The battery of a hanging mock-up is plugged in by hand at the rim, and this part holds the fixed half of that connector under the upper deck. The socket's body is 10.2 mm wide, 5.2 mm high and 10 mm long, with its axis 15.5 mm below the deck and its mouth facing outward. Two M2.5 screws come down through the deck 9 mm outward of the mouth and 14.5 mm to either side. A second deck lies 28 mm below the first, and wires leave the socket's inner end. Allow for 30 N of push or pull on the plug; one piece a year, indoors.

A plate with a block hanging from it, and a pocket through the block, would take several set-ups to machine. Printed in PA12 it is one piece with no tooling.

The pocket is 10.4 x 5.4 mm, which leaves 0.1 mm on each side for glue. A print can be 0.3 mm off, so try the socket dry and file the pocket if it is tight. It is open at both ends, so the plug enters from outside and the wires leave inside. Walls are 2.9 mm, and the lower edges are rounded by 3 mm. The block ends 21.1 mm below the deck, 6.9 mm clear of the lower one.

The top plate is 3 mm thick and 38 mm wide, with 4.5 mm of material around each screw's centre. A pull of 30 N, 15.5 mm below the deck, bends it with 465 N mm. Across the two screw holes that is about 10 MPa, well within PA12's strength. The same pull loads each screw with some 50 N, because the plate pivots on its nearby outer edge.

The part in FreeCAD (millimetres):

```python
"""Socket holder. Hangs under the upper deck on two screws that also hold the link module, a box on top of the deck; the origin is on the deck's underside, over the socket's mouth."""

import FreeCAD as App
import Part
from FreeCAD import Vector

CLEAR = {2.5: 2.9, 3: 3.4, 4: 4.5, 8: 8.4}  # clearance holes
DECK_T = 4
FOOT_H = 4
POST_H = 28
LOWER_TOP = FOOT_H + DECK_T
UPPER_Z = LOWER_TOP + POST_H
LINK_X = -80
LINK_Y = 48
LINK_HOLES = (66, 29)
LINK_SCREWS = [(LINK_X + sx * LINK_HOLES[0] / 2, LINK_Y + sy * LINK_HOLES[1] / 2) for sx in (-1, 1) for sy in (-1, 1)]
PANEL_DROP = 15.5
PANEL_Z = UPPER_Z - PANEL_DROP
XT_W = 10.2
XT_H = 5.2
XT_L = {-1: 10, 1: 14}
XT_AT = (-104, LINK_Y, PANEL_Z)  # its mouth: the plug stands at the rim, between the decks
HOLDER_SCREWS, HOLDER_T, HOLDER_WALL, HOLDER_EAR, HOLDER_GLUE = LINK_SCREWS[:2], 3, 3, 4.5, 0.1


def block(width, depth, height, at):
    """A box that stands with the middle of its base at a point."""
    x, y, z = at
    return Part.makeBox(width, depth, height, Vector(x - width / 2, y - depth / 2, z))


ears = [(x - XT_AT[0], y - XT_AT[1]) for x, y in HOLDER_SCREWS]
left, length, drop = ears[0][0] - HOLDER_EAR, XT_L[-1], PANEL_DROP + XT_H / 2 + HOLDER_WALL

plate = block(length - left, LINK_HOLES[1] + 2 * HOLDER_EAR, HOLDER_T, ((left + length) / 2, 0, -HOLDER_T))
plate = plate.makeFillet(HOLDER_EAR, [e for e in plate.Edges if abs(e.Length - HOLDER_T) < 1e-6])
for x, y in ears:
    plate = plate.cut(Part.makeCylinder(CLEAR[2.5] / 2, HOLDER_T + 2, Vector(x, y, -HOLDER_T - 1)))

body = block(length, XT_W + 2 * HOLDER_WALL, drop, (length / 2, 0, -drop))
bottom = [e for e in body.Edges if abs(e.CenterOfMass.z + drop) < 1e-6 and abs(e.Length - length) < 1e-6]
body = body.makeFillet(HOLDER_WALL, bottom)

socket = block(length, XT_W + 2 * HOLDER_GLUE, XT_H + 2 * HOLDER_GLUE, (length / 2, 0, -PANEL_DROP - XT_H / 2 - HOLDER_GLUE))
holder = plate.fuse(body).cut(socket).removeSplitter()

result = holder
Part.show(result)
```
